Eight of these carry a drone's battery tray below its hub, and the payload hangs from the same tray.

- The hub's underside and the tray's upper face are 147 mm apart and parallel.
- The hub plate is 2 mm thick and the tray 1.5 mm. Both have two 2.7 mm holes at each place, 8 mm apart, in a line parallel to the nearest tray edge.
- The tray's edge is 5 mm outside that line, and the part must not stand out beyond it.
- Battery and payload weigh 177 N together, or 353 N at 2 g. One part may carry a quarter of this, 88 N in tension.
- Mass counts, as the frame flies.
- 1,600 are needed a year.

88 N is little for any metal bar, so threads and weight settle the shape. I mill the hanger from 6061-T6 bar, 13 × 5 mm and 147 mm long. The 5 mm thickness leaves 1.25 mm of wall beside an M2.5 thread and keeps the part well inside the tray's edge.

Each end has two M2.5 threads, 8 mm apart and 7.5 mm deep, in holes drilled to 10 mm. An 8 mm screw gets at least 6 mm of thread through either sheet.

Between the ends, three windows of 9 × 39 mm take out more than half of the metal, about 14 g a piece. They leave two rails of 2 × 5 mm, joined by 2 mm rungs. The rails carry 88 / 20 = 4.4 MPa. The first window starts 13 mm from the end, so 3 mm of solid metal stays beyond the drilled holes. There is also a 3 mm eye near each end.

The model, in build123d:

```python
"""Hanger."""

from build123d import *

M25, M3, M4, M6 = 2.5, 3, 4, 6
PITCH = {M25: 0.45, M3: 0.5, M4: 0.7, M6: 1}
THREAD_DEPTH, DRILL_DEPTH = 7.5, 10
HUB_Z = 497
UPPER_TOP = 350
BAR_W, BAR_T, BAR_SCREWS = 13, 5, 8  # width, thickness, distance between the screws
HANGER_L = HUB_Z - UPPER_TOP
HANGER_END, RAIL, RUNG, RUNG_R, HANGER_BAYS, EYE_D, EYE_AT = 13, 2, 2, 2.5, 3, 3, 6
ON = (Align.CENTER, Align.CENTER, Align.MIN)
UNDER = (Align.CENTER, Align.CENTER, Align.MAX)


def tapped(d, depth=THREAD_DEPTH, drilled=DRILL_DEPTH):
    """A blind tapped hole, down from each current location."""
    Cylinder(d / 2, depth, align=UNDER, mode=Mode.SUBTRACT)
    Cylinder((d - PITCH[d]) / 2, drilled, align=UNDER, mode=Mode.SUBTRACT)


def tapped_bar(length):
    with BuildPart() as bar:
        Box(BAR_W, BAR_T, length, align=ON)
        with Locations(Pos(0, 0, length), Rot(180, 0, 0)), GridLocations(BAR_SCREWS, 0, 2, 1):
            tapped(M25)
    return bar.part


blank = tapped_bar(HANGER_L)
pitch = (HANGER_L - 2 * HANGER_END + RUNG) / HANGER_BAYS
with BuildPart() as hanger:
    add(blank)
    with BuildSketch(Plane.XZ), Locations((0, HANGER_L / 2)):
        with GridLocations(0, pitch, 1, HANGER_BAYS):
            RectangleRounded(BAR_W - 2 * RAIL, pitch - RUNG, RUNG_R)
        with GridLocations(0, HANGER_L - 2 * EYE_AT, 1, 2):
            Circle(EYE_D / 2)
    extrude(amount=BAR_T, both=True, mode=Mode.SUBTRACT)

result = hanger.part
```
